A toy robot's right leg hangs from this inner half, which must swing 13 degrees each way at the hip and bear 70 N sideways at the sole, 102 mm below, and 1.4 N·m against the end of its swing. From the hip's axis at the leg's seam, a fixed acetal bearing of 12.6 to 12.8 mm lies 12.9 to 21.5 mm inboard, followed by a lever that must turn with the leg and takes a 2.6 mm screw on the axis; fixed 4 mm steel pins, 10 mm ahead and behind, cross into the leg and carry links down it, 3 mm wide with 7.2 mm eyes and reaching 3.5 mm inboard of the seam, and a motor plug about 4.5 mm thick must pass by the rear pin. The foot's 6.2 mm ankle hole has its face 16.5 mm inboard, 69 mm down, and the outer half has 4.3 mm spigots with screw pilots 60 mm down and 19.5 ahead, 56.5 down and 16.6 behind, and 13.7 down on the centre line; 100,000 a year.

The sideways load at the hip decides this part: 70 N × 102 mm = 7.1 N·m. I mould the peg in one piece with the ABS shell, as a joint there would be weaker.

- The peg is 12.6 mm across with a bore of about 6 mm: 7,100 / 186 mm³ = 38 MPa. That is close to the yield of ABS, so it must be tested. A chamfer at its root, a continuation inside the thigh and a rib spread the load into the shell.
- It ends in a square key with one flat further out, so the lever fits only one way. The lever's screw goes through the bore.
- A curved slot, 4.5 mm wide, lets the front pin pass and stops against it at 13 degrees. Its edge is thickened, as 1.4 N·m at 10 mm is 140 N.
- The rear pin moves in a longer window, 5.2 mm wide, which also passes the plug.
- A second peg carries the ankle. Two short ribs keep the links from buckling.
- Screw heads sit in deep wells on this hidden side.

CAD program (build123d, mm):

```python
"""Right leg inner.

The seam lies on z = 0 and +z points inboard; x runs to the rear, and y is the height above the floor.
The hip's axis is at x = 0, y = 104 (HIP_Z). LEG_X, FOOT_X, LEVER_X and the other constants in _X count from the robot's middle.
"""

import math
from bisect import bisect
from functools import cache
from itertools import accumulate
from build123d import *

WALL = 1.6
DRAFT = 1.0  # degrees
BOSS_DRAFT = 0.6
PLAY = 0.15  # a side, between mouldings that run on each other
LEAD_IN = 0.3  # chamfer where one piece enters another
LAND = 0.6  # where a step crosses a steep face, its edge ends in a land so far under the skin
LINE_W, LINE_DEEP = 0.45, 0.3  # engraved panel lines
TALL = 48  # higher than any half shell
UP = (Align.CENTER, Align.CENTER, Align.MIN)
HIP_Z, HIP_SWING = 104, 13
ANKLE_Z = 35
LEG_X, FOOT_X = 33, 36.5
THIGH = [(81, -14.5, 14.5, 11, 11.5, 3.2), (92, -15.5, 15.5, 12.3, 12.3, 3.2), (104, -16, 16, 13, 12.4, 3.2)]
THIGH_TOP, THIGH_INSIDE = (12.3, 2), 4.2  # the inner half is fuller, and lies flat on the pelvis
THIGH_EDGE = [(-20, 84), (20, 84), (20, 120), (-20, 120)]
SHIN = [(9, -38, 35, 30, 24, 2.9), (24, -36, 33.5, 29.3, 23.2, 2.9), (37, -32, 29.5, 26.3, 21.5, 2.7), (49, -25.5, 23, 21.8, 20, 2.6), (60, -19.5, 17.5, 16.8, 18.5, 2.6), (71, -15, 14.4, 12, 14.6, 2.9), (79, -13.9, 13.9, 10.6, 12, 3.2), (90, -13.8, 13.8, 10, 9.5, 3.2)]
HEM = [(-45, 41.2), (-33, 38.7), [(-24, 33.2), (-15, 23)], (-8, 13), (8, 13), [(14, 23.5), (22, 33)], (36, 40.3), (36, 89), (-45, 89)]
KNEE_Z, KNEE_R, KNEE_OUT, KNEE_IN = 78.5, 6, 13.4, 17.5
KNEE_NOTCHES = 6
KNEE_GUARD = [(-20, 83.3), (-6.8, 83.3), (-7.5, 74), (-5.5, 69), (-9.5, 66), (-24, 68)]
KNEE_PAD = [(-12, 74.5), (-24, 73), (-30, 57), (-17, 56)]
KNEE_PAD_FACE = [(-1, 76), (3.2, 76), (5.5, 68.5), (5.2, 63), (3, 54), (-1, 54)]  # seen from ahead
SHIN_BAND = [(-44, 40.4), (-33, 39.4), [(-24, 34), (-15, 23.9)], (-10, 16.9), (-10, 34), (-17, 43), (-25, 46.3), (-22.7, 51.5), (-40, 52.5)]
BAND_LINE, BAND_STEP = [(-24.5, 46.6), (-30.5, 38.4)], [(-22.4, 52), (-25, 46.1)]
SHIN_PLATE = [(-11, 37), (-20.5, 47.6), (-21, 53), (-34, 54), (-30, 59.5), (-19, 58), (-13, 51)]
BLADE = [(-2.5, 71.5), (-8.7, 38), (-8.7, 17), (-5, 12.6), (5, 12.6), (8.7, 17), (8.7, 38), (3, 71.5)]
BLADE_LINES = [[(-0.9, 69), (-5.6, 40)], [(1.3, 69), (5.6, 40)]]
VENT = [(-7.2, 34), (-7.2, 18), (-4.2, 14.5), (4.2, 14.5), (7.2, 18), (7.2, 34), (4.2, 38), (-4.2, 38)]
LOUVRES = [[(-5, z), (5, z)] for z in range(21, 35, 3)]
INNER_PLATES = [[(-8.8, 45), (20, 45), (12, 62), (4, 71), (-4, 71)], [(-9.2, 29), (19.5, 29), (24, 33.5), (22, 43.8), (-8.9, 43.8)]]
CALF, CALF_W = [(14, 58), (30, 58), (36, 41.5), (23, 41.5)], 7
THIGH_PLATE = [(-19, 95.5), (19, 95.5), (19, 109), (8, 112), (-8, 112), (-19, 109)]
THIGH_RIB, THIGH_RIB_W = [(-19, 101), (19, 101), (19, 119), (-19, 119)], 3
THIGH_LINE = [(-19, 92.5), (19, 92.5)]
PILOT_D = 2.1
BOSS_D = 5.3
CLEAR_D, WELL_D, TUBE_D, SEAT_H = 2.9, 5.5, 8.2, 2.4
SPIGOT_D, SPIGOT_H = 4.3, 0.8  # each boss enters the other half and locates it
SOCKET_D = SPIGOT_D + 0.16
LEG_SCREWS = [(-19.5, 44), (16.6, 47.5), (0, 90.3)]
HIP_PEG_D, HIP_BORE_D, HIP_RING_D = 12.6, 6.4, 15
HIP_KEY, HIP_KEY_L = (-5.4, 4.7), 4  # its front flat, and the other three
HIP_HUB_X = (11.5, 20.1)
HIP_FACE = LEG_X - HIP_HUB_X[1] - PLAY  # from the leg's seam
LINK_OFFSET = 10
LINK_X = (29.5, 34.5)
LINK_PIN_D = 4
LINK_PIN_L = 26
HIP_PIN_X = HIP_HUB_X[0] + 1  # the upper pins are pressed in as far as this
STOP_SLOT_W, WINDOW_W, WINDOW_ARC = 4.5, 5.2, (-33, 14)  # in the thigh: the front pin stops the leg; the window at the rear pin passes the motor's plug
LEVER_X = HIP_HUB_X[0] - PLAY
ANKLE_PEG_D, ANKLE_BOSS_D, ANKLE_HALF, ANKLE_PEG_L = 6, 9, 20, 4.4


def arch(x0, y0, x1, y1, high, n0, n1, foot, draft=1.5 * DRAFT):
    """One section of a body: a superellipse from one edge of the seam to the other, leaning in by the draft."""
    mid, half = Vector(x0 + x1, y0 + y1) / 2, Vector(x1 - x0, y1 - y0) / 2
    lean, fine = min(math.tan(math.radians(draft)) * high / half.length, 0.5), []
    for k in range(121):
        c, s = -math.cos(k * math.pi / 120), abs(math.sin(k * math.pi / 120)) * (k < 120)
        power = 2 / (n0 if c < 0 else n1)
        fine.append((math.copysign(abs(c) ** power, c) * (1 - lean * s ** power), s ** power))
    run = [0, *accumulate(math.hypot((b[0] - a[0]) * half.length, (b[1] - a[1]) * high) for a, b in zip(fine, fine[1:]))]
    points = []
    for k in range(13):
        i = min(bisect(run, s := run[-1] * k / 12) - 1, 119)
        across, up = (a + (b - a) * (s - run[i]) / (run[i + 1] - run[i]) for a, b in zip(fine[i], fine[i + 1]))
        points.append(mid + half * across + Vector(0, 0, (high - foot) * up + foot))
    ways = [(half * lean + Vector(0, 0, way * high)).normalized() * (run[-1] / 12) for way in (1, -1)]
    return Edge.make_spline(points, ways, parameters=list(range(13)), scale=False)


def evened(rows, step):
    """Rows at even steps, on curves that pass through the given ones and never overshoot them."""
    steps = [max(math.dist(a[:2], b[:2]), math.dist(a[2:4], b[2:4]), abs(a[4] - b[4])) for a, b in zip(rows, rows[1:])]
    rates = [[(v - u) / h for u, v in zip(a, b)] for a, b, h in zip(rows, rows[1:], steps)]
    slopes = [rates[0], *([2 * p * q / (p + q) if p * q > 0 else 0 for p, q in zip(a, b)] for a, b in zip(rates, rates[1:])), rates[-1]]
    run, count, out = [0, *accumulate(steps)], max(round(sum(steps) / step), 9), []
    for i in range(count + 1):
        k = min(bisect(run, s := run[-1] * i / count) - 1, len(steps) - 1)
        t, h = (s - run[k]) / steps[k], steps[k]
        out.append([(1 + 2 * t) * (1 - t) ** 2 * a + t * (1 - t) ** 2 * h * p + t * t * (3 - 2 * t) * b + t * t * (t - 1) * h * q for a, b, p, q in zip(rows[k], rows[k + 1], slopes[k], slopes[k + 1])])
    return out


def grown(rows, grow):
    """The rows of a body that lies so much further out."""
    out = []
    for k, row in enumerate(rows):
        before, after = rows[max(k - 1, 0)], rows[min(k + 1, len(rows) - 1)]
        across = Vector(row[2] - row[0], row[3] - row[1]).normalized()
        rails = [Vector(after[i] - before[i], after[i + 1] - before[i + 1]) for i in (0, 2)]
        a, b = (Vector(row[i], row[i + 1]) + across * (way * grow / max(across.cross(rail.normalized()).length, 0.4)) for i, way, rail in zip((0, 2), (-1, 1), rails))
        rise = (after[4] - before[4]) / across.cross((rails[0] + rails[1]) / 2).length
        out.append((a.X, a.Y, b.X, b.Y, row[4] + grow * min(math.hypot(1, rise), 2.5), *row[5:]))
    return out


def domed(rows, depth, roundness):
    """The rows with their last end closed over depth: roundness 2 is an ellipse, 1 a parabola."""
    a, b = Vector(*rows[-1][:2]), Vector(*rows[-1][2:4])
    mid, way = (a + b) / 2, (b - a).cross(Vector(0, 0, 1)).normalized()
    way *= math.copysign(1, way.dot(mid - Vector(rows[-2][0] + rows[-2][2], rows[-2][1] + rows[-2][3]) / 2))
    for f in (0.97, 0.9, 0.78, 0.62, 0.45, 0.3, 0.16):
        p, q = (mid + (edge - mid) * f + way * depth * (1 - f * f) ** (1 / roundness) for edge in (a, b))
        rows = rows + [(p.X, p.Y, q.X, q.Y, rows[-1][4] * f / (math.dist(rows[-1][:2], rows[-1][2:4]) / (b - a).length), *rows[-1][5:])]
    return rows


def all_rows(rows, grow, start, end):
    rows = grown([(*r[:5], *(r[5] if isinstance(r[5], tuple) else (r[5], r[5]))) for r in rows], grow)
    if end:
        rows = domed(rows, end[0] + grow, end[1])
    return domed(rows[::-1], start[0] + grow, start[1])[::-1] if start else rows


def hull(rows, grow=0.0, start=None, end=None, draft=1.5 * DRAFT):
    """A smooth half body over the seam through rows (x0, y0, x1, y1, depth, fullness). A room (grow under 0) reaches a little past the seam."""
    foot = min(grow, 0) / 8
    arches = [arch(*row, foot, draft) for row in evened(all_rows(rows, grow, start, end), 1.4 if start else 3 if end else 4.5)]
    skin = Shell.make_loft([Wire([edge]) for edge in arches]).face()
    chords = [Edge.make_line(edge @ 0, edge @ 1) for edge in (arches[0], arches[-1])]
    rails = [edge for edge in skin.edges() if abs((edge @ 0.5).Z - foot) < 1e-3]
    caps = [Face(Wire([edge, chord])) for edge, chord in zip((arches[0], arches[-1]), chords)]
    return Solid(Shell([skin, *caps, Face(Wire([*rails, *chords]))]))


def level(rows):
    return [(x0, y, x1, y, depth, n) for y, x0, x1, depth, n in rows]


def box(x0, y0, x1, y1):
    return [(x0, y0), (x1, y0), (x1, y1), (x0, y1)]


def moved_out(points, by, closed=True):
    """The corners of a line drawn so far to its right."""
    out = []
    for k, p in enumerate(points):
        ways = [(b - a).normalized() for a, b, there in ((points[k - 1], p, closed or k), (p, points[(k + 1) % len(points)], closed or k < len(points) - 1)) if there]
        mitre = (ways[0] + ways[-1]) / (1 + ways[0].dot(ways[-1]))
        out.append(p + Vector(mitre.Y, -mitre.X) * by)
    return out


def prism(outline, grow=0.0, low=-1.0, high=TALL, draft=DRAFT):
    """The outline, true on the seam, drawn along the pull. It narrows upward by draft, or widens if that is negative."""
    marked = [(Vector(q), isinstance(p, list)) for p in outline for q in (p if isinstance(p, list) else [p])]
    if sum(a.cross(b).Z for (a, _), (b, _) in zip(marked, marked[1:] + marked[:1])) < 0:
        marked.reverse()
    corners = [k for k, (_, smooth) in enumerate(marked) if not smooth]
    rims = []
    for z in (low, high):
        ring = 2 * [p + Vector(0, 0, z) for p in moved_out([p for p, _ in marked], grow - z * math.tan(math.radians(draft)))]
        runs = [ring[a:b + 1] for a, b in zip(corners, corners[1:] + [corners[0] + len(marked)])]
        rims.append([Edge.make_line(*run) if len(run) == 2 else Edge.make_spline(run) for run in runs])
    sides = [Face(Wire.make_polygon([a @ 0, a @ 1, b @ 1, b @ 0])) if a.geom_type == GeomType.LINE else Face.make_surface_from_curves(a, b) for a, b in zip(*rims)]
    return Solid(Shell([*sides, *(Face(Wire(rim)) for rim in rims)]))


def plates(body, *outlines, high=TALL):
    """Raised panels: the parts of a grown body that lie within the outlines."""
    return [solid for outline in outlines for solid in (body & prism(outline, high=high)).solids()]


def lines(body, *paths):
    """Cutters for panel lines, down to a shrunk body."""
    strips = [moved_out([Vector(p) for p in path], LINE_W / 2, False) + moved_out([Vector(p) for p in path], -LINE_W / 2, False)[::-1] for path in paths]
    return Compound([prism([(p.X, p.Y) for p in strip], low=-0.02, draft=-BOSS_DRAFT) for strip in strips]).cut(body).solids()


def ledge(body, start, end, width=2.5):
    """Cutter for a step on a steep face. Its floor runs level from a line on a shrunk body out to the right, so that no feather edge is left."""
    start, end = Vector(start), Vector(end)
    out, sections = (end - start).normalized().cross(Vector(0, 0, 1)), []
    for k in range(5):
        foot = max((p for p, _ in body.find_intersection_points(Axis(start + (end - start) * k / 4, (0, 0, 1)))), key=lambda p: p.Z)
        rise = Vector(0, 0, 3 * width)
        sections.append(Wire.make_polygon([foot, foot + out * width, foot + out * width + rise, foot + rise - out * (rise.Z * math.tan(math.radians(DRAFT)))]))
    return Solid.make_loft(sections)


def post(at, d, low, high, draft=0.0):
    """A round post or hole along the pull, d across at its lower end."""
    base, change = Plane.XY.offset(low).shift_origin((*at, low)), (high - low) * math.tan(math.radians(draft))
    return Solid.make_cone(d / 2, d / 2 - change, high - low, base) if draft else Solid.make_cylinder(d / 2, high - low, base)


def mouth(at, d, z, way, size=LEAD_IN):
    """Cutter for the lead-in of a hole that starts at z and runs that way along the pull."""
    return Solid.make_cone(d / 2 + size + 0.1, d / 2 - 0.1, size + 0.2, Plane((*at, z - 0.1 * way), z_dir=(0, 0, way)))


def pointed(solid, end=-1, size=LEAD_IN):
    """A post with a lead-in on its upper end, or with end 0 on its lower one."""
    return solid.chamfer(size, None, solid.edges().group_by(Axis.Z)[end])


def one_side(rows, outer):
    return level([(y, front, back, out if outer else inner, n) for y, front, back, out, inner, n in rows])


@cache
def thigh_body(outer, grow=0.0):
    return hull([row if outer else (*row[:5], THIGH_INSIDE) for row in one_side(THIGH, outer)], grow, end=THIGH_TOP)


@cache
def shin_body(outer, grow=0.0):
    return hull(one_side(SHIN, outer), grow)


@cache
def leg_body(outer, grow=0.0):
    knee = post((0, KNEE_Z), 2 * (KNEE_R + grow), 5, (KNEE_OUT if outer else KNEE_IN) + grow, 2 * DRAFT)
    with BuildPart() as leg:
        add(shin_body(outer, grow) & prism(HEM) if grow == 0 else shin_body(outer, grow))
        add(thigh_body(outer, grow) & prism(THIGH_EDGE, grow))
        add(knee.chamfer(0.8, None, knee.edges().group_by(Axis.Z)[-1]) if grow == 0 else knee)
    return leg.part


def leg_skin(outer):
    with BuildPart() as skin:
        add(leg_body(outer))
        add([band - ledge(shin_body(outer, 0.9 - LAND), *BAND_STEP) for band in plates(shin_body(outer, 0.9), SHIN_BAND)])
        add(plates(shin_body(outer, 0.5), SHIN_PLATE) + plates(shin_body(outer, 1.3), KNEE_GUARD))
        add(plates(shin_body(outer, 2.6) & Plane.ZY * prism(KNEE_PAD_FACE, draft=0), KNEE_PAD) + plates(shin_body(outer, 2), CALF, high=CALF_W))
        if outer:
            add(plates(shin_body(True, 1.8), BLADE) + plates(thigh_body(True, 0.4), THIGH_PLATE))
            add(plates(shin_body(True, 2.5), VENT))
            add(lines(shin_body(True, 1.9), *LOUVRES) + lines(shin_body(True, 1.8 - LINE_DEEP), *BLADE_LINES), mode=Mode.SUBTRACT)
        else:
            add(plates(shin_body(False, 0.9), INNER_PLATES[0]) + plates(shin_body(False, 0.6), INNER_PLATES[1]))
            add(plates(thigh_body(False, 0.4), THIGH_RIB, high=THIGH_RIB_W))
            add(post((0, HIP_Z), HIP_RING_D, 6, HIP_FACE, DRAFT))  # thrust ring
        add(lines(thigh_body(outer, -LINE_DEEP), THIGH_LINE) + [ledge(shin_body(outer, 0.9 - LINE_DEEP), *BAND_LINE)], mode=Mode.SUBTRACT)
        face = KNEE_OUT if outer else KNEE_IN
        add(post((0, KNEE_Z), KNEE_R + 1, face - 0.4, face + 1) - post((0, KNEE_Z), 2.5, 0, face), mode=Mode.SUBTRACT)
        with Locations((0, KNEE_Z, face - 0.6)), PolarLocations(KNEE_R - 0.8, KNEE_NOTCHES):
            Box(2.2, 1.2, 1, align=UP, mode=Mode.SUBTRACT)
    return skin.part


def pilot(at, d=PILOT_D, low=-1):
    """A drafted hole for a tapping screw, d across where the thread is half in."""
    return post(at, d + 0.1, low - 1, TALL + 1, BOSS_DRAFT)


def bosses(places, low=-1, d=BOSS_D, hole=PILOT_D):
    """Screw bosses, to be taken out of a shell's room."""
    return [post(at, d, low, TALL, -BOSS_DRAFT) - pilot(at, hole, low) for at in places]


def spigots(places):
    return [pointed(post(at, SPIGOT_D, -SPIGOT_H, 0.5, -DRAFT), 0) - pilot(at) for at in places]


def tubes(places):
    return [post(at, TUBE_D, -1, TALL, -BOSS_DRAFT) for at in places]


def wells(places):
    """Counterbores that the screws are driven through."""
    return [post(at, WELL_D, SEAT_H, TALL, -BOSS_DRAFT) + post(at, CLEAR_D, SPIGOT_H, SEAT_H + 1) for at in places]


def sockets(places):
    return [post(at, SOCKET_D, -1, SPIGOT_H + 0.1) + mouth(at, SOCKET_D, 0, 1, 0.2) for at in places]


def screwed(places, tapped):
    """What one half gets for its screws: what stands in its room, what is added, what is cut away."""
    return (bosses(places), spigots(places), []) if tapped else (tubes(places), [], wells(places) + sockets(places))


def shell(skin, room, ribs=(), added=(), holes=()):
    """A skin hollowed by its room, with the ribs and bosses left standing in it."""
    with BuildPart() as hollow:
        add(room)
        if ribs:
            add(list(ribs), mode=Mode.SUBTRACT)
    with BuildPart() as piece:
        add(skin)
        add(hollow.part, mode=Mode.SUBTRACT)
        if added:
            add(list(added))
        if holes:
            add(list(holes), mode=Mode.SUBTRACT)
    return piece.part


def rib(x0, y0, x1, y1, low=-1.0):
    """A rib that thickens toward the shell it hangs from."""
    return prism(box(min(x0, x1), min(y0, y1), max(x0, x1), max(y0, y1)), low=low, draft=-BOSS_DRAFT)


LINK_PINS = [(way * LINK_OFFSET, 0) for way in (-1, 1)]  # about the hip's or the ankle's axis


def hip_arc(radius, angles, width, low):
    """An arc about the hip's axis, drawn along the pull."""
    with BuildPart() as arc:
        with BuildSketch(Plane.XY.offset(low)):
            SlotArc(Edge.make_three_point_arc(*(Vector(0, HIP_Z) + Vector(radius, 0).rotate(Axis.Z, a) for a in (angles[0], sum(angles) / 2, angles[1]))), width)
        extrude(amount=15)
    return arc.part


def hip_key(grow=0.0):
    """The end of the hip peg: a square with one flat further out, so that the lever fits one way."""
    front, rest = HIP_KEY
    return prism(box(front, -rest, rest, rest), grow, 0, HIP_KEY_L, 0.5) & post((0, 0), HIP_PEG_D - 0.9 + 2 * grow, -1, HIP_KEY_L + 1, 0.5)


def leg_half(outer):
    ribs, added, holes = screwed(LEG_SCREWS, outer)
    shoulder, ankle, hip = ANKLE_HALF + PLAY + (FOOT_X - LEG_X) * (1 if outer else -1), (0, ANKLE_Z), (0, HIP_Z)
    reach = HIP_SWING - math.degrees((STOP_SLOT_W - LINK_PIN_D) / 2 / LINK_OFFSET)
    ribs.append(post(ankle, ANKLE_BOSS_D, shoulder, TALL, -BOSS_DRAFT) + pointed(post(ankle, ANKLE_PEG_D - 0.1, shoulder - ANKLE_PEG_L, shoulder + 1, -BOSS_DRAFT), 0) - post(ankle, ANKLE_PEG_D - 2.2, 0, TALL + 1, BOSS_DRAFT))
    if outer:  # keep the links' pins in
        ribs += [rib(y - 0.5, HIP_Z - 4, y + 0.5, HIP_Z + 4, low=HIP_PIN_X + LINK_PIN_L + 0.5 - LEG_X) for y, _ in LINK_PINS]
    else:  # the hip peg runs on inside the thigh, and a rib ties it to the shell and to the screw below
        ribs += [post(hip, HIP_PEG_D - 0.3, LEG_X - LINK_X[0] + 0.5, TALL, -DRAFT), rib(-0.65, LEG_SCREWS[-1][1], 0.65, HIP_Z + 18, low=LEG_X - LINK_X[0] + 0.5)]
        ribs.append(hip_arc(-LINK_OFFSET, (-reach, reach), STOP_SLOT_W + 4, 9))  # thick ends for the stop
        ribs += [rib(way * (LINK_OFFSET - 3.4), 64, way * (LINK_OFFSET - 2.3), 72) for way in (1, -1)]  # with the knee's wall, keep the links from buckling
    with BuildPart() as half:
        add(shell(leg_skin(outer), leg_body(outer, -WALL), ribs, added, holes))
        if not outer:  # hip peg, with a chamfer at its root and the key for the lever
            key = LEG_X - LEVER_X
            add([pointed(post(hip, HIP_PEG_D, HIP_FACE - 0.1, key, BOSS_DRAFT)), mouth(hip, HIP_PEG_D, HIP_FACE, 1, 0.4)])
            add(Pos(*hip, key) * pointed(hip_key().solid()))
            add([post(hip, HIP_BORE_D, 2, key + HIP_KEY_L - SEAT_H, DRAFT), post(hip, CLEAR_D, 5, TALL)], mode=Mode.SUBTRACT)
            add([hip_arc(-LINK_OFFSET, (-reach, reach), STOP_SLOT_W, 5), hip_arc(LINK_OFFSET + 0.25, WINDOW_ARC, WINDOW_W, 5)], mode=Mode.SUBTRACT)
    return half.part


@cache
def make_right_leg_inner():
    return leg_half(False)


result = make_right_leg_inner()
```
